This gear turns the 12 mm axle of a driven robot wheel. It is clamped between a spacer sleeve, whose face is the datum, and the inner ring of a 6901 bearing 12 mm further on. The sleeve is 15.6 mm across and the inner ring 15.8; the bearing's outer ring stands still. A key 4 mm wide and 12 mm long stands 1.5 mm out of the axle. The driving pinion has 28 teeth of module 1.5 at 45 mm centre distance, between 1.5 and 11 mm from the datum. The casing's walls are at −2.5 and 11.5 mm, with a 24 mm bore for the bearing. The wheel takes 3.7 Nm continuously and 12.6 Nm at peak, at up to 350 rpm, in grease. Yearly need: 200.

The centre distance and the pinion's 28 teeth leave 32 here. I turn the blank from steel C45, hob the teeth and broach the keyway.

The teeth are 10 mm wide, from 1 to 11 mm, so they cover the pinion's full width and stay 0.5 mm off the casing. At 12.6 Nm the tooth force is 12.6/0.024 = 525 N, and the root sees about 100 MPa.

The hub is the full 12 mm long, because it passes the clamping force from sleeve to bearing. Its last millimetre is only 15.6 mm across, so it touches the inner ring and never the standing outer one.

The bore is 12.03 mm, to slide over the axle. The key carries 2.1 kN on about 8 x 1.5 mm of flank, or 175 MPa at peak.

Six 9 mm holes lighten the web and leave 3.9 mm of rim under the teeth. The steel is blackened.

The model, in CadQuery:

```python
"""Axle gear. The datum, the sleeve's face, lies at z = 54.5, and the bearing toward +z."""

import math
import cadquery as cq

DRIVE_MODULE = 1.5
DRIVE_TEETH = (28, 32)
AXLE_D = 12
GEAR_Y = (54.5, 66.5)
LEAD = 0.5  # lead-in chamfer of the bore, at the sleeve's end


def cos(degrees):
    return math.cos(math.radians(degrees))


def flank(teeth, module, radius, backlash):
    """Half the angle that an involute tooth takes at a radius."""
    base = module * teeth / 2 * cos(20)
    involute = lambda r: math.sqrt(max(r * r / base ** 2 - 1, 0)) - math.acos(min(base / r, 1))
    return (math.pi / 2 - backlash / module) / teeth + involute(module * teeth / 2) - involute(radius)


def spur(plane, teeth, module, backlash=0.1):
    """A spur gear's section, a tooth on +x."""
    pitch = module * teeth / 2
    root, tip = pitch - 1.25 * module, pitch + module
    low = max(pitch * cos(20), root + 0.3 * module)
    foot = 0.15 * module / root

    def at(r, side, k, more=0):
        a = 2 * math.pi * k / teeth + side * (flank(teeth, module, r, backlash) + more)
        return r * math.cos(a), r * math.sin(a)

    outline = plane.moveTo(*at(root, -1, 0, foot))
    for k in range(teeth):
        outline = (
            outline.lineTo(*at(low, -1, k))
            .threePointArc(at(pitch, -1, k), at(tip, -1, k))
            .lineTo(*at(tip, 1, k))
            .threePointArc(at(pitch, 1, k), at(low, 1, k))
            .lineTo(*at(root, 1, k, foot))
            .lineTo(*at(root, -1, k + 1, foot))
        )
    return outline.close()


width = GEAR_Y[1] - GEAR_Y[0]
datum = cq.Workplane("XY", origin=(0, 0, GEAR_Y[0]))

gear = spur(datum.workplane(offset=1), DRIVE_TEETH[1], DRIVE_MODULE).extrude(width - 2)
gear = gear.union(datum.circle(17 / 2).extrude(width - 1)).union(datum.circle(15.6 / 2).extrude(width))

# a bore with a lead-in at its start
gear = gear.cut(datum.circle((AXLE_D + 0.03) / 2).extrude(width))
gear = gear.faces("<Z").edges(cq.selectors.RadiusNthSelector(0)).chamfer(LEAD)

gear = gear.cut(datum.box(AXLE_D / 2 + 1.8, 2 * 2.01, width, centered=(False, True, False)))  # DIN 6885
gear = gear.cut(datum.polarArray(27.5 / 2, 30, 360, 6).circle(9 / 2).extrude(width))

result = gear
```
